Each free wheel of a small tracked robot turns on its own fixed axle, which stands out from one side of the body.

Requirements, measured from the side plate's outer face:
- The plate is 2 mm thick. It has a 4.3 mm round hole or, for the tensioning wheel, a 4.3 mm wide slot; the axle is fixed from the plate's inside.
- The wheel runs on two ball bearings with 4 mm bore and inner rings 4.8 mm across. The rings' outer faces are 22.2 mm apart, the first 15.45 mm from the plate.
- The wheel must turn freely, stay on, and come off with hand tools.
- The axle must be held from outside with a common spanner while it is tightened.
- Worst load: 81 N radially at the wheel's middle, 26.5 mm out. The tensioning wheel meets it when a stalled motor pulls both runs of its track with 35 N each while the wheel bears half of the laden robot's 63 N.
- Nothing may pass the track's outer edge, 52 mm out.
- Dust and occasional damp.
- 20,000 a year.

I turn the axle from 303 stainless hexagon bar, 10 mm across flats. It machines freely and needs no plating. The bar's own section stays as a 2 mm foot, so the spanner flats cost no milling, and the foot bridges the 4.3 mm slot with 2.85 mm on each side.

A body 6 mm across leads to a 3.99 mm journal for the bearings. Between them a collar 4.7 mm across and 0.5 long touches only the inner ring. The worst stress is at the journal's root, 11 mm from the load: 81 x 11 / 6.2 = 144 MPa, below the 190 MPa that even annealed 303 bears before it yields.

The axle is 38 mm long, which leaves the bearings 0.35 mm of end play under a retaining washer. Its root is tapped M4, 8 mm deep, for the screw through the plate. Its tip is tapped M2, 6 mm deep, for the screw that keeps the wheel on.

The model, in FreeCAD:

```python
"""Stub axle. Root face on z = 0."""

from math import cos, radians, sin, tan

import FreeCAD as App
import Part
from FreeCAD import Vector

SHEET = 2
WHEEL_PILLAR_L = 17
WHEEL_W = WHEEL_PILLAR_L + 2 * SHEET
BEARING_FLANGE_W = 0.6
AXLE_L, AXLE_D, AXLE_COLLAR_D, AXLE_COLLAR_L, AXLE_PLAY, JOURNAL_D = 38, 6, 4.7, 0.5, 0.35, 3.99
FOOT_AF, FOOT_CORNER, FOOT_L, FOOT_BREAK = 10, 6, 2, 0.4  # the axle's hexagon foot takes a 10 mm spanner and bridges the tension slot
AXLE_M4_DEPTH, AXLE_M2_DEPTH = 8, 6
JOURNAL_L = WHEEL_W + 2 * BEARING_FLANGE_W + AXLE_PLAY
LEAD_IN, POINT = 0.3, 20  # chamfers; slope of a 140 degree drill point


def tapped_hole(d, pitch, depth):
    """Half section of a blind tapped hole from z = 0 up: thread, tap drill and point."""
    core, drilled = (d - pitch) / 2, depth + 3 * pitch
    return [(d / 2, 0), (d / 2, depth), (core, depth), (core, drilled), (0, drilled + core * tan(radians(POINT)))]


collar, journal = AXLE_L - JOURNAL_L - AXLE_COLLAR_L, AXLE_L - JOURNAL_L
section = [
    *tapped_hole(4, 0.7, AXLE_M4_DEPTH)[::-1],
    (FOOT_AF / 2, 0), (FOOT_CORNER, FOOT_BREAK), (FOOT_CORNER, FOOT_L), (AXLE_D / 2, FOOT_L),
    (AXLE_D / 2, collar - LEAD_IN), (AXLE_D / 2 - LEAD_IN, collar),
    (AXLE_COLLAR_D / 2, collar), (AXLE_COLLAR_D / 2, journal),  # the collar meets the inner ring only
    (JOURNAL_D / 2, journal), (JOURNAL_D / 2, AXLE_L - LEAD_IN), (JOURNAL_D / 2 - LEAD_IN, AXLE_L),
    *((r, AXLE_L - z) for r, z in tapped_hole(2, 0.4, AXLE_M2_DEPTH)),
]
points = [Vector(0, r, z) for r, z in section]
axle = Part.Face(Part.makePolygon(points + points[:1])).revolve(Vector(0, 0, 0), Vector(0, 0, 1), 360)

corner_r = FOOT_AF / 2 / cos(radians(30))
corners = [Vector(corner_r * cos(radians(a)), corner_r * sin(radians(a)), 0) for a in range(0, 360, 60)]
hexagon = Part.Face(Part.makePolygon(corners + corners[:1])).extrude(Vector(0, 0, AXLE_L))
axle = axle.common(hexagon)

result = axle
Part.show(result)
```
